Fitters set a transformer's output by moving small brass bridges with their fingers. Design what they hold.

Heights are from the cover's face, on which the grip must stop. The bridge is 1 mm thick and 8.8 mm wide. Its two legs are 2.8 mm wide and reach 8 mm below the face; its body ends 7 mm above it and has notches 1 mm deep in both edges, from 3 to 4.5 mm. It carries up to 52 V, and pulling it out takes about 10 N.

Bridges sit side by side at 13.2 mm pitch. A door shuts over them, and its rim then runs 2.6 mm from their middle plane; with the door open, that side is free for fingers. The door's inside is at 9.2 mm, its wall is 1.8 mm thick, and a window 4.8 × 2.1 mm lies centrally over each bridge. A fitted bridge must be obvious through that window, whichever way round it was pushed in. We need 60,000 a year.

I mould the grip straight round the bridge in flame-retardant PA6. The plastic fills the notches, so a pull cannot strip it off, and no assembly step is needed.

The body is 11.2 mm wide, 8.7 mm high and 4 mm thick. That leaves 2 mm to the next grip and 0.5 mm under the shut door, which therefore keeps the bridge in place. The brass is covered by at least 1.1 mm on its faces, 1.2 mm at its edges and 1.7 mm on top. Three grooves 0.4 mm deep on each face give the fingers a hold.

A flag of 3.6 × 1.4 mm stands 1.9 mm high on top and enters the window. It sits in the middle, so the grip works either way round, and it tapers so that it finds the window as the door closes. Bright yellow plastic makes it easy to see.

The part in CadQuery (millimetres):

```python
"""Jumper grip. Moulded over the bridge; either way round, its tapered flag finds its way into a window of the door."""

import cadquery as cq

BLADE_T = 1
GRIP_L = 8.7


def both_sides(half):
    """A whole outline from its right half; a corner is (x, y) or (x, y, radius)."""
    return half + [(-x, *rest) for x, *rest in reversed(half)]


BRIDGE = both_sides([(1.6, 1.5, 0.5), (1.6, -8, 0.8), (4.4, -8, 0.8), (4.4, 3), (3.4, 3), (3.4, 4.5), (4.4, 4.5), (4.4, 7, 0.5)])


def outline(corners):
    """A face through corners, rounded where they have a radius."""
    points = [c[:2] for c in corners]
    sketch = cq.Sketch().polygon(points + points[:1])
    for x, y, *radius in corners:
        if radius:
            sketch = sketch.vertices(cq.selectors.NearestToPointSelector((x, y, 0))).fillet(radius[0]).reset()
    return sketch


def make_jumper_bridge():
    return cq.Workplane("XY").placeSketch(outline(BRIDGE)).extrude(BLADE_T / 2, both=True)


bridge = make_jumper_bridge()

# finger grooves
grooves = (
    cq.Workplane("YZ", origin=(0, GRIP_L - 3.5, 0))
    .rarray(2, 4.6, 3, 2)
    .circle(0.7)
    .extrude(6, both=True)
)

flag = cq.Workplane("ZX", origin=(0, GRIP_L, 0)).rect(1.4, 3.6).extrude(1.9, taper=7)

grip = (
    cq.Workplane("XY")
    .placeSketch(outline(both_sides([(5.6, 0), (5.6, GRIP_L, 0.8)])))
    .extrude(2, both=True)
    .cut(grooves)
    .union(flag)
    .cut(bridge)
)

result = grip
```
